Two of these bushes let a robot's wheel arm swing on a fixed steel pin. One is pressed in from each end of the arm's bore.

- Bore in the arm: 14 mm, through a boss 58 mm wide.
- Pin: 9.96 mm.
- The clevis ears stand 60 mm apart, and the arm must not rattle sideways between them.
- Motion: 2.7 degrees each way, at every bump.
- Load: a sill knock tips the arm with 45 Nm, which the two bushes take as a pair of opposite forces.
- Dusty indoor floors, no greasing in service.
- 80 a year.

Small swings, dust and no grease call for a plastic that runs dry on steel, so it is acetal, turned and reamed from bar.

At 15 mm long, the two bushes' middles lie 43 mm apart in the 58 mm boss. The 45 Nm then becomes 45 / 0.043 = 1,050 N on each, or 1,050 / (10 × 15) = 7 MPa on the pin, and only in a knock.

The outside is 14.09 mm, for a press fit in 14 mm. Pressing closes the bore by about as much, so it is made 10.1 mm and ends near 10.01, with 0.05 mm of play on the pin. A 0.5 mm chamfer leads it into the arm.

The 20 mm flange keeps aluminium off the clevis. It is 0.9 mm thick: two of them and the boss fill 59.8 of the 60 mm.

CAD program (CadQuery, mm):

```python
"""Pivot bush."""

import cadquery as cq

LEAD_IN = 0.5
PIVOT_D = 10
ARM_BUSH = 14
BUSH_LONG, BUSH_FLANGE = 15, (20, 0.9)

BUSH_D, BUSH_BORE = ARM_BUSH + 0.09, PIVOT_D + 0.1  # pressing closes the bore by 0.09; the clevis shuts the flanges in

result = (
    cq.Workplane("XY")
    .circle(BUSH_FLANGE[0] / 2)
    .extrude(-BUSH_FLANGE[1])
    .faces(">Z")
    .workplane()
    .circle(BUSH_D / 2)
    .extrude(BUSH_LONG)
    .faces(">Z")
    .edges()
    .chamfer(LEAD_IN)
    .faces(">Z")
    .workplane()
    .hole(BUSH_BORE)
    .faces("<Z")
    .edges(cq.selectors.RadiusNthSelector(0))
    .chamfer(0.3)
)
```
